A talking robot has its loudspeaker in the removable rear cap of its ball head. Your part holds the speaker to the cap and leads its sound to the holes, without leaks or buzzing.

Datum: centre of the speaker's front rim, z pointing out through the cap. The speaker is 50 mm across, its cone is open to 44 mm, and it weighs 45 g. Its front rim is faced with a gasket. Two tabs, 8 mm wide, have 2.2 mm holes at x = ±30. The cap is ABS, and its inside is a sphere of 122.5 mm radius, centred at y = -12, z = -108. Its sound holes lie within 20 mm of the axis.

Your part may add no screws to the cap's outside. The speaker should be replaceable. 150 robots a year, one each.

The speaker's rim is flat and the cap is a sphere whose centre lies 12 mm below the speaker's axis, so the part is a ring with one flat end and one domed, slanting end. Its height runs from about 8 mm at the top to 13 mm at the bottom. The domed end follows the cap at 0.2 mm, room for a full ring of adhesive, which holds the part without screws and seals the sound in.

The ring is 54 mm outside and 46 inside. It supports the speaker's rim, where the gasket seals the joint, but stays clear of the cone and the sound holes. Two ears, 8 mm wide, match the speaker's tabs. Each has a 3 mm hole, 5.5 mm deep, for an M2 heat-set insert, so the speaker can be changed. About 4 mm of plastic remains above the hole.

Printed in ABS on its flat end, it gets a true seat for the speaker and bonds well to the ABS cap.

The part in build123d (millimetres):

```python
"""Speaker mount. z = 0 carries the speaker; the other end is bonded in the cap."""

from build123d import *

GLUE = 0.2
BALL_R = 125
HEAD_WALL = 2.5
SPEAKER_Y, SPEAKER_Z, SPEAKER_D, SPEAKER_SCREW_X = 108, 12, 50, 30
INSERT_L = {2: 4, 3: 5, 4: 6}
UP = (Align.CENTER, Align.CENTER, Align.MIN)


def both(x=0, y=0):
    """A point and its opposite."""
    return [(x, y), (-x, -y)]


with BuildPart() as part:
    with BuildSketch():
        Circle(SPEAKER_D / 2 + 2)
        SlotCenterToCenter(2 * SPEAKER_SCREW_X, 8)
        Circle(SPEAKER_D / 2 - 2, mode=Mode.SUBTRACT)
    extrude(amount=BALL_R - SPEAKER_Y)
    with Locations((0, -SPEAKER_Z, -SPEAKER_Y)):
        Sphere(BALL_R - HEAD_WALL - GLUE, rotation=(90, 0, 0), mode=Mode.INTERSECT)
    with Locations(*both(SPEAKER_SCREW_X)):
        Cylinder(1.5, INSERT_L[2] + 1.5, align=UP, mode=Mode.SUBTRACT)

result = part.part
```
